The rear panel of a robot's electronics box has to keep rain out, and it comes off for service. Design the seal that stays on the panel.

x from the middle, z from the floor.

- The panel is flat, x ±171.5, with its top at z 395 and 7 mm top corners. Hard stops hold it 2 mm off the edges it closes.
- Those edges are the ends of 3 mm sheet: box sides at x ±168.8 to ±171.8, roof at z 389 to 392.
- At the bottom the hull's flat tail ends at z 218, and the seal can press on it.
- A support bar touches the panel inside, from z 374 to 389 and out to x ±164.

The sheet edges are folded and painted, so they are not perfectly even. 25 a year.

Folded, painted edges vary by some tenths, so the seal must be soft and give way by more than that. I use closed-cell foam, 3 mm thick. The 2 mm gap squeezes it by a third, and closed cells don't soak up water.

It is a closed ring in one piece, laser-cut, so there are no joints at the corners and no cutting die to pay for. Its adhesive back stays on the panel when that comes off.

The outside follows the panel: ±171.5, up to z 395, with the same 7 mm corners. The side bands are 6.5 wide, from x ±165, and cover 2.7 mm of the 3 mm sheet edge. The top band is 5 wide, from z 390 to 395, and takes 2 mm of the 3 mm roof edge. The bottom band runs from z 212 to 218 and lies on the hull's tail.

The support bar sets the opening, because it has to touch the panel with no foam between. The opening clears the bar's ends and top by 1 mm, and its top corners are square. Side bands 8 wide would begin at x ±163.5 and cover no more of the sheet edge, but 0.5 mm of foam would be pinched under each end of the bar, and a little more in rounded corners. A top band 6 wide would take the whole roof edge, but it would start level with the top of the bar, so a ring stuck on slightly low would be pinched there too.

The part in FreeCAD (millimetres):

```python
"""Panel gasket."""

import FreeCAD as App
import Part
from FreeCAD import Vector

SHELL_PLAY = 0.8  # on each side of a folded, coated shell that drops over another; its screws spring the free walls together
FOAM_T = 3
BAR_PLAY = 1  # keeps the foam clear of the support bar, which touches the panel
TUB_X = 168
TUB_T = 4
WALL_X = TUB_X - TUB_T  # the support bar ends here, and its top is level with ROOF_Z
TAIL_Z = 218
BOX_T = 3
BOX_TOP = 392
BOX_X = TUB_X + SHELL_PLAY + BOX_T
ROOF_Z = BOX_TOP - BOX_T
PANEL_X = BOX_X - 0.3
PANEL_OVER = 3


def corner_edges(block, y):
    """The edges along z at the block's corners at this y."""
    return [e for e in block.Edges
            if abs(e.CenterOfMass.y - y) < 0.001 and abs(e.CenterOfMass.z - FOAM_T / 2) < 0.001]


def make_panel_gasket():
    """The edge of the box and the tub's tail press into it. Drawn flat: y is the height above the floor, and z runs from the panel toward the box"""
    panel_bottom, panel_top = TAIL_Z - 6, BOX_TOP + PANEL_OVER
    gasket = Part.makeBox(2 * PANEL_X, panel_top - panel_bottom, FOAM_T, Vector(-PANEL_X, panel_bottom, 0))
    gasket = gasket.makeFillet(2, corner_edges(gasket, panel_bottom))
    gasket = gasket.makeFillet(7, corner_edges(gasket, panel_top))

    half, top = WALL_X + BAR_PLAY, ROOF_Z + BAR_PLAY
    opening = Part.makeBox(2 * half, top - TAIL_Z, FOAM_T, Vector(-half, TAIL_Z, 0))
    opening = opening.makeFillet(2, corner_edges(opening, TAIL_Z))  # square at the bar's corners
    return gasket.cut(opening)


result = make_panel_gasket()
Part.show(result)
```
